- Leads dust from a robot's bin to the left port in its rear wall, where a dock sucks it out.
- Datum: robot centre, on the floor; x rearward, y to the right, z up.
- Bin: rear wall at x 82.8, port 15 × 17 mm at y −84.5, z 53.5. A rubber flap, 19 × 22 mm, swings out of it by 40°.
- A 3 mm foam gasket seals the joint, its rear face at x 85. The bin slides up past it.
- Body port: y −99 to −72.5, z 40.5 to 66.5; its sill and sides start at radius 167.5 mm, the shell's wall over its top only at 171.5 mm.
- Fixing point: boss top at x 91, y −105.5, z 38.5, for a 2.9 mm screw.
- Chassis floor at z 24; deck above at z 72.5.
- Gritty dust and hair; nothing may catch.
- 30,000 a year.

Hair catches on steps and bends, so the duct is a straight tube that only widens toward the dock. Inside it grows from about 25 mm square to 26 mm, which is also the draft that lets the core out. PC-ABS is tough and moulds with thin walls.

At the bin a 1.6 mm end wall carries the gasket. Its opening is 20 × 23 mm, so the flap can swing through. The far end is cut to a radius of 167.3 mm, following the round body 0.2 mm short of the port's sill. A roof that ended there too would stop 4.2 mm short of the shell's wall. That would leave a slit of about 130 mm² into the body, half the area of the bin's port, and a dock that seals on the body would lose suction through it. So the roof runs on between the port's sides as a lip to radius 171.3 mm, 0.2 mm short of the wall and about 0.5 mm clear of each side. The gaps round the lip come to about 11 mm². Its underside carries on the tube's slope, without a step.

One lug rests on the boss and takes the single screw. Its hole is a slot, open toward the bin, so the tool forms it along the duct's own draw and needs no side slide. A tongue below the end wall reaches down to 0.3 mm above the chassis floor.

The model, in FreeCAD:

```python
"""Left duct. Its x and y are the robot's y and z; its z = 0 is at the robot's x 85."""

import math
import FreeCAD as App
import Part
from FreeCAD import Vector

LEAST_DRAFT = 0.6
THIN = 1.6
CLEAR_D = 3.2
RIM_Z = 79
SHELF_Z = 38.5
SHELF_R = 167.5
SHELL_R = 171.5  # inside of the shell's wall, over the port
PORT_Y, PORT_W, PORT_Z, PORT_H = 85.75, 26.5, 40.5, 26
BIN_PORT = (84.5, 15, 17)
DUCT_X, DUCT_FOOT, DUCT_SCREW = 85, 24.3, (91, 105.5)


def rect(x0, x1, y0, y1, z, r=0):
    if not r:
        return Part.makePolygon([Vector(x0, y0, z), Vector(x1, y0, z), Vector(x1, y1, z), Vector(x0, y1, z), Vector(x0, y0, z)])
    corners = [(x0 + r, y0 + r, 180), (x1 - r, y0 + r, 270), (x1 - r, y1 - r, 0), (x0 + r, y1 - r, 90)]
    arcs = [Part.makeCircle(r, Vector(x, y, z), Vector(0, 0, 1), a, a + 90) for x, y, a in corners]
    edges = []
    for arc, following in zip(arcs, arcs[1:] + arcs[:1]):
        edges += [arc, Part.makeLine(arc.valueAt(arc.LastParameter), following.valueAt(following.FirstParameter))]
    return Part.Wire(edges)


def pad(w, h, at=(0, 0)):
    return at[0] - w / 2, at[0] + w / 2, at[1] - h / 2, at[1] + h / 2


def tapered(x0, x1, y0, y1, z0, z1, r=0, draft=LEAST_DRAFT):
    """The rectangle drawn from z0 to z1, getting smaller toward z1."""
    d = abs(z1 - z0) * math.tan(math.radians(draft))
    start = rect(x0, x1, y0, y1, z0, r)
    end = rect(x0 + d, x1 - d, y0 + d, y1 - d, z1, r - d if r else 0)
    return Part.makeLoft([start, end], True, True)


def within(r):
    return Part.makeCylinder(r, RIM_Z, Vector(0, 0, -DUCT_X), Vector(0, 1, 0))


def duct_slot():
    return tapered(*pad(CLEAR_D + 0.15, 3, (DUCT_SCREW[1], SHELF_Z + 1)), 0, DUCT_SCREW[0] - DUCT_X + CLEAR_D / 2)


def make_right_duct():
    """Lies along z from its flange at the bin; x and y are the robot's y and z."""
    length, y0, y1 = 71, PORT_Y - PORT_W / 2, PORT_Y + PORT_W / 2
    # The roof runs on to the shell's wall as a lip, between the port's sides
    lip = tapered(y0 + 0.4, y1 - 0.4, PORT_Z + PORT_H - 5, PORT_Z + PORT_H + 5, length - 25, length).common(within(SHELL_R - 0.2))

    duct = tapered(y0 - 2, y1 + 2, PORT_Z - 2, PORT_Z + PORT_H + 2, 0, length, 1.5)
    foot = Part.makeBox(y1 - y0 + 2, PORT_Z - DUCT_FOOT, THIN, Vector(y0 - 1, DUCT_FOOT, 0))
    tab = tapered(y1 + 1, DUCT_SCREW[1] + 3.5, SHELF_Z - 0.03, PORT_Z + 0.05, 0, DUCT_SCREW[0] - DUCT_X + 6)
    duct = duct.fuse(foot).fuse(tab).removeSplitter()

    channel = tapered(y0, y1, PORT_Z, PORT_Z + PORT_H, length, THIN, 1)
    opening = rect(*pad(BIN_PORT[1] + 5, BIN_PORT[2] + 6, (BIN_PORT[0], PORT_Z + PORT_H / 2)), 0, 1)
    duct = duct.cut(channel)
    duct = duct.cut(Part.Face(opening).extrude(Vector(0, 0, THIN)))
    duct = duct.cut(duct_slot())
    return duct.common(lip.fuse(within(SHELF_R - 0.2))).removeSplitter()


piece = make_right_duct()

result = piece.mirror(Vector(0, 0, 0), Vector(1, 0, 0))
Part.show(result)
```
